A suitcase's swivelling twin wheel hangs on this upright pivot, which turns with a glass-filled nylon fork and runs in a greased plastic bore. Heights are from the floor: the fork's 22 mm neck ends at 64 mm under a 1.6 mm thrust washer, the bore runs from 65.6 to 87.7 mm and narrows from 8.7 to 8.2 mm towards its foot, and a DIN 6799 size 7 clip resting at 87.7 mm must keep the wheel on when the case is lifted. Pulled tilted, the case can push 142 N sideways at the floor, with knocks from door sills on top, in wet and dirt; 120,000 are needed a year.

The sideways push sets the strength. At the mouth of the bore it gives 142 x 65.6 = 9,300 Nmm, and on an 8 mm pin that is 185 MPa. Sill knocks can multiply this, so I choose 23MnB4 bolt steel hardened to about 30 HRC, which leaves a factor of roughly four before it yields. The corner where the pin meets its head, at 61 mm, has a 1 mm radius, since the push still bends the pin there with up to 142 x 61 = 8,700 Nmm, or 170 MPa. A sharp corner would raise that about threefold, and repeated knocks could start a crack in it; the radius holds the peak to about 1.6 x 170 = 270 MPa. It ends at 62 mm, inside the neck, and the nylon moulds round it.

At 120,000 a year the pin is cold headed from wire, and its clip groove is rolled. The fork is moulded round the head, so no joint can work loose. The head is 14 mm across and 10 mm long, to spread the bending over the nylon, and its top lies 3 mm below the end of the neck. It takes 31 mm of wire, nearly four diameters, so it needs two blows.

The groove starts at 88 mm, 0.3 mm above the clip's seat, so that the fork turns freely. It weakens the pin only where lifting loads it. Zinc plating keeps off rust.

The model, in OpenSCAD:

```openscad
// Stem.

$fn = 96;

STEM = 8;
STEM_FOOT = 51;
STEM_CLIP = 88;
SHAFT_END = 1.8;
HEAD_RADIUS = 1;  // where the pin meets its head, against fatigue cracks

// A headed pin with its head under z0 and a clip groove near its tip.
module make_shaft(d, head, high, z0, groove, root, wide) {
    r = d / 2;
    tip = groove + wide + SHAFT_END;
    fillet = [for (a = [270 : -3.75 : 180])
        [r + HEAD_RADIUS * (1 + cos(a)), z0 + HEAD_RADIUS * (1 + sin(a))]];

    rotate_extrude()
        polygon(concat(
            [[0, z0 - high], [head / 2, z0 - high], [head / 2, z0]],
            fillet,
            [[r, groove], [root / 2, groove],
             [root / 2, groove + wide], [r, groove + wide],
             [r, tip - 0.4], [r - 0.4, tip], [0, tip]]
        ));
}

make_shaft(
    d = STEM, head = 14, high = 10, z0 = STEM_FOOT + 10,
    groove = STEM_CLIP, root = 7, wide = 0.95  // groove for a DIN 6799 clip 7
);
```
